Two upright steel box tubes, 45 mm square with 3 mm walls, stand at the rear of a tracked mower's frame and also carry the back of its sheet-metal hood. We need the piece that closes each tube's top and holds the hood down. The hood is 2 mm sheet and rests on this piece; one M6 × 12 screw with a 1.6 mm washer comes down through it, 6.5 mm toward the machine's middle and 10.5 mm rearward of the tube's axis. The tube will be cut to suit the piece's height. It is welded in place, lives outdoors, and sees only the hood's weight and shaking. The two sides of the machine mirror each other, and 400 are needed a year.

The screw needs a thread, and a 3 mm tube wall isn't there to give one at the top. A flat plate does both jobs: laser-cut S235, 6 mm thick, so that a tapped M6 hole has six full turns, more than a standard nut.

The outline is the tube's own 45 mm square, so the weld runs along flush sides. Only the corners stick out, by 0.4 mm, as they are rounded to 3 mm and the tube's to 4 mm; the weld covers that. The hole sits off centre, where the hood's screw comes down. It is still inside the tube's 39 mm cavity, which matters because the screw reaches 8.4 mm below the hood and comes out under the plate.

The plate is plain on both faces. Turned over, it puts the hole on the other side, so one piece serves left and right. The thread is masked when the frame is powder-coated.

The part in build123d (millimetres):

```python
"""Post cap."""

from build123d import *

LINK = 6
HEAVY = 10
TUBE = 45
RAIL_REAR = 348
REAR_Y = RAIL_REAR + TUBE / 2
CRANK_X = 401
SIDE_PLAY = 0.5
TIE = 30
TIE_X = CRANK_X - HEAVY / 2 - SIDE_PLAY - TIE / 2
HOOD_REAR_BOLT = (374, 381)
POST_CAP_HOLE = (HOOD_REAR_BOLT[0] - TIE_X, HOOD_REAR_BOLT[1] - REAR_Y)

with BuildPart() as cap:
    with BuildSketch():
        RectangleRounded(TUBE, TUBE, 3)
    extrude(amount=LINK / 2, both=True)
    with Locations(POST_CAP_HOLE):
        Hole(6 / 2)

result = cap.part
```
